- Ends the swing of a vacuum robot's arm at ±80° by meeting a notch in a fixed pulley.
- Datum: shoulder axis; x toward the elbow; heights z from the arm's lower face.
- Seat on the arm: z 29, with two M3 threads, 6.5 mm deep, at x 74, y ±11.
- Pulley: aluminium, with a rim from Ø120 to Ø130, top at z 32.5; the notch's floor is at z 27. At the ends of travel the notch's sides lie along y = +16 or −16, parallel to x.
- A steel drive leaf passes below, top at z 28.5; it must not be touched.
- Two screw heads at x 67.5, y ±27, Ø5.5.
- Cover above: z 33.
- Load: 580 N sideways at the rim, when somebody pushes the arm.
- Shouldn't gall or shed metal. Up to 70 °C.
- 200 a year, at low cost.

A metal block would gall against the aluminium rim in vacuum, so I choose a plastic. Acetal is cheap, cuts cleanly and softens the knock. PEEK outgasses less but costs far more.

The block is 32 mm wide, so its flat sides meet the notch squarely at y = ±16. It runs from x 56 to 80, right across the rim, and is 3.5 mm thick, which leaves 0.5 mm to the cover and 0.5 mm over the leaf.

Contact is 5.2 mm along the rim by 3.5 mm high, so 580 N presses with 32 MPa, half of acetal's yield when cool, but near it at 70 °C. The push lands 13.6 mm from the screws, and with their 22 mm pitch each sees about 460 N. Clamping friction carries part of this, and the countersunk heads the rest, so that joint needs a test.

It is milled, then turned over and faced to thickness.

The part in CadQuery (millimetres):

```python
"""Stop block. x and y are the arm's, but z = 0 is the block's underside, which lies on the seat at the arm's z 29."""

import cadquery as cq

M3 = 3
CLEAR = {M3: 3.4}
CSINK_D = 6.72  # takes an ISO 10642 M3 head
STOP_L = 24
STOP_W = 32
STOP_T = 3.5
STOP_CORNER = 1
STOP_X, STOP_NOSE, STOP_PITCH = 74, 18, 22  # its two screws, and its reach from them over the pulley's rim


STOP_HOLES = [(STOP_X, side * STOP_PITCH / 2) for side in (-1, 1)]


block = (
    cq.Workplane("XY", origin=(STOP_X - STOP_NOSE, 0, 0))
    .box(STOP_L, STOP_W, STOP_T, centered=(False, True, False))
    .edges("|Z")
    .fillet(STOP_CORNER)
    .faces(">Z")
    .workplane(origin=(0, 0, 0))
    .pushPoints(STOP_HOLES)
    .cskHole(CLEAR[M3], CSINK_D, 90)
)

result = block
```
